A cabinet door hangs on two lift-off hinges with upright pins, engaged by 14 mm. Anyone could lift the shut door off them, locks or not. A small part on the door should prevent that, yet let the open door be lifted off.

Datum: the door's inner face, its top edge and the hinge axis.

- The cabinet wall is 1.5 mm sheet and starts 2 mm behind the door's inner face.
- The opening's top edge is level, 28 mm below the door's top edge, and runs from 31 to 290 mm from the hinge axis.
- A foam seal round the opening ends 1 mm above that edge.
- The part sits on the steel door's inner face and must swing clear as the door opens.
- Someone may pull up on the door with 200 N.
- Needed: 300 a year, for indoor cabinets.

The wall above the opening is already a stop, so the door only needs something that reaches under it. An angle folded from 2 mm DC01 does this: a 25 mm leg welded to the door and an arm that reaches 14 mm inward. The wall's inner side is 3.5 mm from the door, so the arm passes it by 10.5 mm.

The arm's top lies 1.5 mm below the opening's edge. The shut door can rise by that much, while its pins hold by 14 mm. The same gap lets the arm swing in without scraping, and leaves 2.5 mm to the foam.

It is 40 mm wide. The wall presses on the arm close to its bend: 200 N at about 2.5 mm, on a section modulus of 27 mm³, makes some 19 MPa. When the door opens, the arm swings out through the opening and nothing holds the door down any more.

The model, in CadQuery:

```python
"""Door lug. It reaches under the top edge of the opening, so the door lifts off its pins only when it is open.

Drawn where it sits in the cabinet: the door's inner face is y = -172, its top edge z = 1090, and the hinge axis x = 212.
"""

import cadquery as cq

SHEET = 1.5
CABINET_W = 340
DOOR_Z = (218, 1090)
DOOR_LAP = 28
DOOR_GAP = 2
LUG_X, LUG_W, LUG_T, LUG_REACH, LUG_PLAY = 330, 40, 2, 14, 1.5  # keeps the shut door on its hinges

HALF = CABINET_W / 2
DOOR_FACE = -HALF - DOOR_GAP - SHEET

inside, top = DOOR_FACE + SHEET, DOOR_Z[1] - DOOR_LAP - LUG_PLAY
middle = LUG_X + LUG_W / 2

lug = (
    cq.Workplane("YZ", origin=(LUG_X, 0, 0))  # sketch in y and z
    .polyline([
        (inside + LUG_REACH, top),
        (inside, top),
        (inside, top - 25),
        (inside + LUG_T, top - 25),
        (inside + LUG_T, top - LUG_T),
        (inside + LUG_REACH, top - LUG_T),
    ])
    .close()
    .extrude(LUG_W)
    .edges(cq.selectors.NearestToPointSelector((middle, inside + LUG_T, top - LUG_T)))
    .fillet(LUG_T)
    .edges(cq.selectors.NearestToPointSelector((middle, inside, top)))
    .fillet(2 * LUG_T)
)

result = lug
```
